Four adjustable guide strips steer the blade beam of a manual shear, one in front of and one behind each end: 1,200 a year, all alike.

Each strip stands in a slot between a steel slider and the edge of a 20 mm thick post, with 10 mm between the two. The play is set to 0.02 mm a side and must stay there. Measured down from the post's top, M10 setting screws come through the post at 20, 95, 170 and 245 mm and push. M6 screws at 40 and 225 mm can pull. All lie in the middle of the post's thickness. The shorter slot ends 275 mm down. There the slider spans 90 to 245 mm with the beam low, and its foot rises to 131 mm.

In a cut the slanting link presses the slider sideways with up to 2,050 x tan 19.6° = 730 N. The slider is lowered in from above. Oil comes monthly, by can, from the top; the air is dusty.

Steel slides here on little oil, so the strip is bronze, CuSn12, which doesn't seize on it. It is sawn from flat bar and milled on both faces.

The strip is 20 mm wide, like the post, 265 mm long and 9 mm thick, which leaves about 1 mm behind it for setting. At the shortest engagement, about 127 mm, the pressure averages 730 / (127 x 17) = 0.34 N/mm2.

Four pockets in the back, 10.2 mm wide and 4 deep, sit on the tips of the M10 screws. They carry the strip and stop the slider from dragging it along. Two M6 threads let the pulling screws draw it back against those tips; with pushing screws alone it would be loose by the play. They are tightened to only 0.5 N m, which gives about 0.5 / (0.2 x 0.006) = 420 N each, and thread locker keeps them from working loose. Even that bends the strip by over 0.01 mm, since they pull between the tips, so the play is checked with them tight. An M6's usual 10 N m, or 8,300 N, would stress the bronze beside the M6 hole to about 8,300 x 20 x 55 / 75 / (14 x 9 x 9 / 6) = 640 N/mm2. It yields at about 150, so the strip would stay bent and jam the slider.

An oil groove 3 mm wide and 0.5 deep runs down the running face from the open top for about 250 mm. Both ends of that face are chamfered 1 mm, so the slider doesn't catch as it enters.

CAD program (CadQuery, mm):

```python
"""Gib. The running face is y = 0 and the top z = 0, where its groove takes oil. Two keepers hold it fast on the tips of its four screws."""

import cadquery as cq

EDGE = 1
POST_T = 20
OIL_GROOVE = 0.5
GIB_L = 265
GIB_W = POST_T
GIB_T = 9
GIB_POCKET = 4
GIB_SEAT_D = 10.2
GIB_GROOVE_W = 3
GIB_GROOVE_L = 250
GIB_FIRST, GIB_PITCH, GIB_ROW = 20, 75, 4
GIB_SCREWS = [GIB_FIRST + GIB_PITCH * k for k in range(GIB_ROW)]  # down from the top of the post
KEEPERS = (40, 225)

back = cq.Workplane("ZX", origin=(0, GIB_T, 0))

gib = (
    cq.Workplane("XY", origin=(0, 0, -GIB_L))
    .box(GIB_W, GIB_T, GIB_L, centered=(True, False, False))
    .faces("<Y")
    .edges("|X")
    .chamfer(EDGE)
    .copyWorkplane(cq.Workplane("XZ"))
    .slot2D(2 * GIB_GROOVE_L + GIB_GROOVE_W, GIB_GROOVE_W, 90)
    .cutBlind(-OIL_GROOVE)
    .copyWorkplane(back)
    .pushPoints([(-drop, 0) for drop in GIB_SCREWS])
    .hole(GIB_SEAT_D, GIB_POCKET)
    .copyWorkplane(back)
    .pushPoints([(-drop, 0) for drop in KEEPERS])
    .hole(6)  # M6
)

result = gib
```
